A starter battery rides on a machine that works on slopes of 55 degrees and shakes hard. This part keeps the battery's foot from sliding on its tray and anchors the hold-down.

- Battery: 175 x 278 mm at the foot, 190 mm high, 20.5 kg
- Hold-down: a bar across the top, drawn down by two long M8 screws, 102 mm either side of the middle across the battery's width
- Tray: flat steel, 240 x 360 mm, with a 9 mm hole under each hold-down screw, whose end reaches almost 4 mm into it. Its own bolts have 18 mm flange heads, centred 166 mm either side of the middle along the battery's length
- Sideways load: 600 N, three times the battery's weight
- Possible acid and damp
- 60 a year

One flat ring does both jobs: its window locates the battery, and its sides hold the threads. It is laser-cut from 9.5 mm S235 and welded to the tray, so 600 N against its edge is a small load.

The window is 175.6 x 278.6 mm, 0.3 mm clear all round, so the battery drops in but can't work loose. The thickness comes from the screws: an M8 thread should engage over at least its own diameter, and 9.5 mm gives that without weld nuts.

The sides that carry the threads are 28 mm wide, with 14 mm outside each screw. The ends carry nothing but the battery's push and are only 11 mm wide. The ring therefore stops 150 mm from the middle, and the tray's bolt heads have almost 7 mm of room.

The model, in CadQuery:

```python
"""Battery frame."""

import cadquery as cq

T10 = 9.53
SIDES = (1, -1)  # left, right
BATTERY = (175, 278, 190)
CLAMP_X = 102

wide, long = BATTERY[0] / 2 + 0.3, BATTERY[1] / 2 + 0.3

window = (
    cq.Workplane("XY")
    .rect(2 * wide, 2 * long)
    .extrude(T10)
    .edges("|Z")
    .fillet(2)
)

result = (
    cq.Workplane("XY")
    .rect(2 * (CLAMP_X + 14), 2 * (long + 11))
    .extrude(T10)
    .edges("|Z")
    .fillet(8)
    .cut(window)
    .pushPoints([(s * CLAMP_X, 0) for s in SIDES])
    .circle(8 / 2)
    .cutThruAll()
)
```
